In each stage of a coolant pump, a loose PTFE ring seals round the turning eye of the impeller. This part keeps that ring in place on the chamber floor. Heights are from the floor's upper face.
- Floor: 304 sheet, flat out to 50.9 mm radius, with a 41 mm central hole.
- Ring: 48 mm outside, 2.5 mm high. It must shift at least 0.5 mm sideways to follow the eye, and lift no more than 0.5 mm.
- Eye: 39 mm outside, turning at 3,390 rpm through the middle.
- Beyond 21 mm radius the impeller turns above, nowhere lower than 5 mm.
- Pressure holds the ring down in service, so the part only stops it from lifting or wandering.
- The ring goes in first and must not be heated by the fixing. It is never taken out again.
- Wet with emulsion or oil at up to 60 °C; 24,000 a year.

The load is almost nothing, so thin sheet will do: 0.6 mm of 304, which welds to the floor and stands the coolant. At 24,000 a year it is blanked, drawn and pierced.

The middle is raised to leave 2.8 mm under it, so the 2.5 mm ring has about 0.3 mm of lift. The step down round it leaves the ring about 0.8 mm of sideways freedom. The central hole is 41 mm and clears the turning eye by 1 mm all round. The top comes to 3.4 mm, well under the impeller.

Fixing is by spot welds, and their heat would spoil PTFE. I therefore carry the sheet outward, 1.8 mm clear of the floor, and only bring it down to a flat flange between 43 and 50 mm radius. The welds lie at least 18 mm from the ring's edge, and the flange ends just inside the flat part of the floor.

CAD program (build123d, mm):

```python
"""Retainer. The neck ring floats in its middle; the welded flange lies far from the PTFE."""

from build123d import *

EYE_HOLE = 41
EYE_D = 39
NECK_RING, RETAINER_D, RETAINER_T = (48, EYE_D + 0.4, 2.5), 100, 0.6


def sheet_section(thickness, radius, *points):
    """Section of formed sheet; the metal lies to the left of the line."""
    with BuildSketch(Plane.XZ) as s:
        with BuildLine():
            FilletPolyline(*points, radius=radius)
            offset(amount=thickness, side=Side.LEFT)
        make_face()
    return s.sketch


hole = EYE_HOLE
rim = RETAINER_D

edge, room, flange = NECK_RING[0] / 2 + 0.5, NECK_RING[2] + 0.3, RETAINER_D / 2 - 8
with BuildPart() as p:
    revolve(sheet_section(RETAINER_T, 1.8, (hole / 2, room), (edge, room), (edge + 1.2, room - 1),
                          (flange - 2, room - 1), (flange, 0), (rim / 2, 0)), Axis.Z)

result = p.part
```
